A superheater has two level headers side by side, and only the rear one has a drain. Water that condenses in the front one must be able to cross over.

- The headers' axes are 560 mm apart at the same height. Each header is 324 mm outside with a 30 mm wall, and can be drilled from below.
- The drain leaves from the bottom of the rear header's steam outlet pipe, 97 mm below the axes.
- Refractory surrounds them to 212 mm below their axes.
- In service the front header has the higher pressure, because steam flows from it to the rear one through ten tubes of 78.9 mm bore. It moves at 29 m/s, at 18 kg/m³. Little of it may take the short cut.
- Design pressure is 47.5 bar, with steam up to 400 °C.
- The space below the refractory is out of the main gas stream.
- One per boiler, 12 boilers a year.

A small U-shaped pipe under the headers lets the water across. It is P355, 33.7 × 4 mm, bent twice at 100 mm radius.

Each end stops level with the lowest line of the header's bore, 132 mm below its axis. So the link itself holds back no pool. The drain does: its mouth lies 35 mm higher, and that depth of water stays in both headers until steam carries it off.

The cross run lies 330 mm below the headers' axes. The bends then begin at 230 mm, just clear of the refractory, and only straight pipe passes through it.

The U stays full of water at standstill. To push that out, steam must lift it from the cross run to the drain's mouth, 233 mm, which takes 2.3 kPa. The steam's velocity head alone is 0.5 × 18 × 29² = 7.6 kPa, so the link blows clear once the boiler is running.

After that some steam does slip through. The bore of 25.7 mm has about 1% of the ten tubes' area, so the loss is small.

The model, in build123d:

```python
"""Drain link. Drains the front header into the rear one."""

from math import ceil, radians, sqrt, tan
from build123d import *
from build123d.topology import SkipClean

WALL_TUBE = (88.9, 5)
TUBE_R = WALL_TUBE[0] / 2
TUBE_SEAT, ROLLED, ROLLED_TAPER = 89.4, 55, 4  # the reamed seat; from its end a tube is rolled out to it so far
CHORD_GAP = 0.25
HEATER = (324, 30)
HEATER_HALF = 280
LINK_DROP = 330
SMALL_PIPE = (33.7, 4)
SMALL_BEND = 100


def expanded_end(bell):
    """How far a tube's wall is spread, and where from its end. Without a bell it is the tube as it goes in."""
    spread = TUBE_SEAT / 2 - TUBE_R
    return [(bell[1], 0), (spread, bell[0]), (spread, ROLLED), (0, ROLLED + ROLLED_TAPER)] if bell else [(0, 0)]


LINK_LINE = [(0, side * HEATER_HALF, z) for side in (-1, 1) for z in (-LINK_DROP, HEATER[1] - HEATER[0] / 2)[::side]]
size = SMALL_PIPE
points = LINK_LINE
radius = SMALL_BEND
gap = CHORD_GAP
bell = None

(d, wall), points = size, [Vector(spot) for spot in points]
ways = [(b - a).normalized() for a, b in zip(points, points[1:])]
planes = [Plane(points[0], z_dir=ways[0])]
for corner, before, after in zip(points[1:], ways, ways[1:]):
    angle, axis, side = before.get_angle(after), Axis((0, 0, 0), before.cross(after)), planes[-1].x_dir
    start, arm = corner - before * radius * tan(radians(angle / 2)), before.cross(axis.direction) * radius
    count = ceil(radians(angle) / sqrt(8 * gap / (radius + d / 2)))
    for turn in [k * angle / count for k in range((start - planes[-1].origin).length < gap, count + 1)]:
        planes.append(Plane(start - arm + arm.rotate(axis, turn), side.rotate(axis, turn), before.rotate(axis, turn)))
planes.append(Plane(points[-1], planes[-1].x_dir, ways[-1]))
with BuildPart() as part, SkipClean():
    for r, mode in ((d / 2, Mode.ADD), (d / 2 - wall, Mode.SUBTRACT)):
        mouth = [(r + spread, planes[0].offset(along)) for spread, along in expanded_end(bell)]
        rings = [Wire.make_circle(*ring) for ring in mouth + [(r, plane) for plane in planes[1:]]]
        add(Solid.make_loft(rings, ruled=True), mode=mode, clean=False)

result = part.part
```
